- Job: drop leaf of a dining table, hinged along one straight edge and raised by hand.
- Datum: middle of that edge, on the underside; x outwards, y along the edge.
- The fixed top beside it is 1,100 mm long and 40 mm thick, level on both faces.
- Hinges at y = 0 and ±450; 5 mm screws enter 32 mm, at x = 19.25 (15 mm either side of centre) and x = 39.25 (on centre).
- A support catch is screwed on at (356.7, -23.5) and (378.0, 42.2), up to 30.5 mm deep. A leg bears there, near x = 366.
- Hanging, it must stay 100 mm off the floor; the hinge pins are 675 mm up, at x = -0.75.
- Diners need 1,700 mm of free edge.
- Lifting at the tip: 50 N at most.
- Load: 400 N, 50 mm inside the outer edge.
- Sanded and refinished between tenants. 1,000 a year.

The lifting force decides the outline. A rectangle 550 x 1,100 mm in 40 mm pine weighs 119 N and needs 59 N at its edge. I keep the 550 mm projection but draw the tip at 600 mm radius and blend it into the sides at 450 mm. The leaf then weighs 96 N with its centre 236 mm from the pins, so it lifts with about 41 N before fittings.

The curved edge still measures 1,756 mm, and the hanging tip clears the floor by 124 mm.

It is a panel of edge-glued pine staves, with the grain along the hinges so that seasonal movement does not strain them. The router drills eleven pilots 32 mm deep, leaving 8 mm for sanding, then cuts the curve and rounds both faces' edges to 4 mm.

The part in FreeCAD (millimetres):

```python
"""Leaf."""

import math

import FreeCAD as App
import Part
from FreeCAD import Vector

TOP_X, TOP_Y, TOP_T = 700, 1100, 40
LEAF_X, TIP_R, FLANK_R = 550, 600, 450
SEAM, TOP_EDGE_R, TOP_CORNER_R = 1.5, 4, 5
FRAME_X = 600
LEG_T = 42
LEG_R = 4
RAIL_T = 30
SIDE_X = (FRAME_X - LEG_T) / 2
PILOT_D = 3.3
PILOT_DEPTH = 32
KNUCKLE_D = 10
LEAF_HINGE_HOLES = [(20, -15), (20, 15), (40, 0)]
LEAF_HINGE_PITCH = 450
LEAF_PIN_X = (TOP_X + SEAM) / 2
STRIP_W = 25
LIP_L = 24
SEAT_L = LEG_T + 3
CATCH_HOLES = [-(SEAT_L + LIP_L) / 2, (SEAT_L + LIP_L) / 2]  # along the catch
GATE_W, GATE_Y, GATE_OPEN = 450, 120, 72
GATE_PIN = Vector(SIDE_X + (RAIL_T + KNUCKLE_D) / 2, GATE_Y, 0)

# Places in plan
LEAF_START = TOP_X / 2 + SEAM
SWING = App.Placement(GATE_PIN, App.Rotation(Vector(0, 0, 1), GATE_OPEN - 90))
GATE = SWING * App.Placement(
    Vector(GATE_W / 2, (KNUCKLE_D + LEG_T) / 2, 0), App.Rotation()
)
CATCH = GATE * App.Placement(
    Vector((GATE_W - STRIP_W) / 2 - LEG_R, (LEG_T - SEAT_L) / 2, 0),
    App.Rotation(Vector(0, 0, 1), 90),
)

# The screws' positions as seen from the leaf
LEAF_SCREWS = [
    (LEAF_PIN_X + x - LEAF_START, k * LEAF_HINGE_PITCH + y)
    for k in (-1, 0, 1)
    for x, y in LEAF_HINGE_HOLES
]
CATCH_SCREWS = []
for along in CATCH_HOLES:
    p = CATCH.multVec(Vector(along, 0, 0))
    CATCH_SCREWS.append((p.x - LEAF_START, p.y))
LEAF_PILOTS = LEAF_SCREWS + CATCH_SCREWS

# The flank arcs touch the straight ends and the tip arc
tip_x = LEAF_X - TIP_R
flank_y = TOP_Y / 2 - FLANK_R
flank_x = tip_x + math.sqrt((TIP_R - FLANK_R) ** 2 - flank_y**2)
scale = TIP_R / (TIP_R - FLANK_R)
touch_x = tip_x + (flank_x - tip_x) * scale
touch_y = flank_y * scale

# Halfway along a flank arc
mid_angle = (math.pi / 2 + math.atan2(flank_y, flank_x - tip_x)) / 2
mid_x = flank_x + FLANK_R * math.cos(mid_angle)
mid_y = flank_y + FLANK_R * math.sin(mid_angle)

# A panel that is glued up from staves and then shaped as one, its underside at z = 0.
back_right = Vector(0, -TOP_Y / 2, 0)
flank_right = Vector(flank_x, -TOP_Y / 2, 0)
touch_right = Vector(touch_x, -touch_y, 0)
touch_left = Vector(touch_x, touch_y, 0)
flank_left = Vector(flank_x, TOP_Y / 2, 0)
back_left = Vector(0, TOP_Y / 2, 0)
outline = [
    Part.LineSegment(back_right, flank_right),
    Part.Arc(flank_right, Vector(mid_x, -mid_y, 0), touch_right),
    Part.Arc(touch_right, Vector(LEAF_X, 0, 0), touch_left),
    Part.Arc(touch_left, Vector(mid_x, mid_y, 0), flank_left),
    Part.LineSegment(flank_left, back_left),
    Part.LineSegment(back_left, back_right),
]
wire = Part.Wire([curve.toShape() for curve in outline])
board = Part.Face(wire).extrude(Vector(0, 0, TOP_T))


def is_level(edge):
    return abs(edge.Vertexes[0].Z - edge.Vertexes[-1].Z) < 1e-4


corners = [
    e
    for e in board.Edges
    if not is_level(e) and all(abs(v.X) < 1e-4 for v in e.Vertexes)
]
board = board.makeFillet(TOP_CORNER_R, corners)
board = board.makeFillet(TOP_EDGE_R, [e for e in board.Edges if is_level(e)])

pilot_holes = [
    Part.makeCylinder(PILOT_D / 2, PILOT_DEPTH, Vector(x, y, 0))
    for x, y in LEAF_PILOTS
]

result = board.cut(pilot_holes)
Part.show(result)
```
